Where a track robot's driven axle passes its hull wall, a 6904 bearing (20 × 37 × 9 mm) must be held both ways along the axle, under up to 1.3 kN of radial load. With the wall's inner face as datum, the bearing reaches from 6 mm inside to 3 mm outside; the wall is 4 mm thick, with a Ø44 hole and four M4 threads at 45° on radius 35. A gear case with an Ø87 bore sits on the same inner face and must be centred on the axle by this piece; its gear's teeth run 15 mm inside the datum, in grease, and the axle has an Ø24.5 collar outside the bearing. The yearly need is 20.

Three diameters must share one axis: the bearing seat, the wall's hole and the gear case. That makes this a turned piece, in 6061-T6 from a billet.

A Ø43.96 spigot enters the wall and a Ø86.96 rim, 3 mm thick, centres the case. Together they line up the case with the axle without any adjustment. The body reaches 9 mm inwards, 6 mm short of the gear's teeth.

The seat is bored Ø36.99 for a light press. Outwards the bearing stops against a 2 mm lip. Its Ø32 opening clears the axle's collar by 3.75 mm all round. Inwards a circlip in a Ø39 groove holds it. The wall round the seat is 3.5 mm in the spigot and 4.5 mm in the Ø46 collar. Four clearance holes in the rim take M4 screws from inside; their 2.2 mm heads stay below the collar's face.

The part in OpenSCAD (millimetres):

```openscad
// Rear bearing cap. z runs outwards from the collar's face; the wall's inner face, the datum, is at z = 9.

$fn = 192;

eps = 0.01;

CLEAR = 4.5;  // M4, ISO 273
LEAD_IN = 0.4;
PILOT = 0.04;
BEARING = [20, 37, 9];  // 6904
SEAT = BEARING[1] - 0.01;  // M7, for outer rings
CIRCLIP = [39, 3.6, 5.4, 1.5];  // DIN 472: groove, back, lug, thickness
CAP_SEAT = 44;
CAP_T = 3;
CASE_SEAT = 87;

// Steps: diameter, length
REAR_CAP = [[46, 6], [CASE_SEAT - PILOT, CAP_T], [CAP_SEAT - PILOT, 5]];  // its rim centres the track gear case
CAP_BORE = [[SEAT, 12], [32, 2]];
CAP_GROOVE = [CIRCLIP[0], 1.4, 1.6];  // root diameter, start, width
CAP_SCREWS = [35, 4, 45];  // radius, count, first angle


module ring(radius, count, first = 0) {
    for (k = [0 : count - 1])
        rotate(first + 360 * k / count)
            translate([radius, 0])
                children();
}

// A half section about the z axis, with a lead-in on each standing edge.
module stepped() {
    collar = REAR_CAP[0][0] / 2;
    rim = REAR_CAP[1][0] / 2;
    spigot = REAR_CAP[2][0] / 2;
    seat = CAP_BORE[0][0] / 2;
    bore = CAP_BORE[1][0] / 2;

    inner = REAR_CAP[0][1];
    outer = inner + REAR_CAP[1][1];
    end = outer + REAR_CAP[2][1];
    shoulder = CAP_BORE[0][1];

    polygon([
        // outside
        [collar - LEAD_IN, 0],
        [collar, LEAD_IN],
        [collar, inner],
        [rim - LEAD_IN, inner],
        [rim, inner + LEAD_IN],
        [rim, outer - LEAD_IN],
        [rim - LEAD_IN, outer],
        [spigot, outer],
        [spigot, end - LEAD_IN],
        [spigot - LEAD_IN, end],
        // bore
        [bore + LEAD_IN, end],
        [bore, end - LEAD_IN],
        [bore, shoulder + LEAD_IN],
        [bore + LEAD_IN, shoulder],
        [seat, shoulder],
        [seat, LEAD_IN],
        [seat + LEAD_IN, 0]
    ]);
}

module groove(root, start, width, mouth) {
    translate([mouth / 2, start])
        square([(root - mouth) / 2, width]);
}

module rear_bearing_cap() {
    difference() {
        rotate_extrude()
            difference() {
                stepped();
                groove(CAP_GROOVE[0], CAP_GROOVE[1], CAP_GROOVE[2], CAP_BORE[0][0] - 1);
            }

        translate([0, 0, REAR_CAP[0][1] - eps])
            ring(CAP_SCREWS[0], CAP_SCREWS[1], CAP_SCREWS[2])
                cylinder(d = CLEAR, h = CAP_T + 2 * eps);
    }
}

rear_bearing_cap();
```
